A rocker on each side of our AGV links a drive wheel to the caster behind it. When the wheel drops into a hollow, the rocker's tail rises, and this bracket has to stop it at 2.5°. It also holds up the edge of the body.

Measure from the side rail's outer face and the base plate's top; the bracket is welded to both.

- The tail is a 12 mm plate, 54 to 66 mm out. Level, its edges are 49 and 89 mm up. It pivots 37 mm up, 71 mm ahead of the bracket's middle, and swings 2.5° each way. Another stop takes the opposite swing.
- The tail comes in from the outer side.
- A cover sheet lies at 139.5 mm. Under it runs a strip 18 × 3 mm, from 103.5 to 121.5 mm out, to be supported and welded.
- The side panel's inner face is 121.5 mm out.

Stop load: up to 3.5 kN. Quantity: 400 a year.

One plate can be both bracket and stop if the tail passes through a slot in it. The slot opens outward, so the rocker slides in from the side.

It is laser-cut from 6 mm S235 and welded to rail and base plate. The slot runs from 45.8 to 92.3 mm up. Those heights are the tail's edges at 2.5°, taken at the plate's face farthest from the pivot, 74 mm behind it, where the tail touches first. Level, the tail has just over 3 mm above and below.

The slot ends 42 mm from the rail, 12 mm short of the tail. The upper jaw is 47 mm high there, and 3.5 kN acts 18 mm out: 63 N m on 2,230 mm³, or 28 MPa. Inner corners have an 8 mm radius.

The outer top corner steps down 3 mm to seat the strip, and the plate stops 6 mm inside the side panel.

The part in CadQuery (millimetres):

```python
"""Stop fork. The rear outrigger. The swing arm's tail lies between its jaws; the upper one stops the wheel's fall.

x runs out from the vehicle's middle and z up from the floor: the rail's outer face is at x = 186, the base plate's top at z = 33. The plate's middle is at y = 0.
"""

import math
import cadquery as cq

WIDTH = 620
CLEARANCE = 27
HALF_W = WIDTH / 2
SKIN = 2.5
LEDGE_TOP = 175
COVER_TOP = LEDGE_TOP - SKIN
STRIP_W = 18
STRIP_T = 3
FRAME_T, BAR_T = 6, 8
FLOOR = CLEARANCE + FRAME_T
RAIL_X = 180
OUTRIGGER_Y = 241
POST_X = HALF_W - SKIN - FRAME_T
CASTER_H = 74
TAIL_Z = CASTER_H + BAR_T
TAIL_H = 40
ROCK = 2.5  # degrees each way: the wheel rises or falls 10 against the line of the casters
PIVOT_Y = -170
PIVOT_Z = 70
FORK_X = 228


def outrigger_outline():
    """The ledge lies on it, and the side strip on its step."""
    inner, step, low = RAIL_X + FRAME_T, HALF_W - SKIN - STRIP_W - 1.5, COVER_TOP - STRIP_T
    return (
        cq.Workplane("XZ")
        .polyline([(inner, FLOOR), (POST_X, FLOOR), (POST_X, low), (step, low), (step, COVER_TOP), (inner, COVER_TOP)])
        .close()
    )


swing = (OUTRIGGER_Y + FRAME_T / 2 + PIVOT_Y) * math.tan(math.radians(ROCK))
low, high = (PIVOT_Z + (z - PIVOT_Z) / math.cos(math.radians(ROCK)) + way * swing for z, way in ((TAIL_Z, -1), (TAIL_Z + TAIL_H, 1)))
window = (
    cq.Workplane("XZ")
    .center(FORK_X + 50, (low + high) / 2)
    .rect(100, high - low)
    .extrude(FRAME_T, both=True)
    .edges("|Y")
    .fillet(8)
)

result = outrigger_outline().extrude(FRAME_T / 2, both=True).cut(window)
```
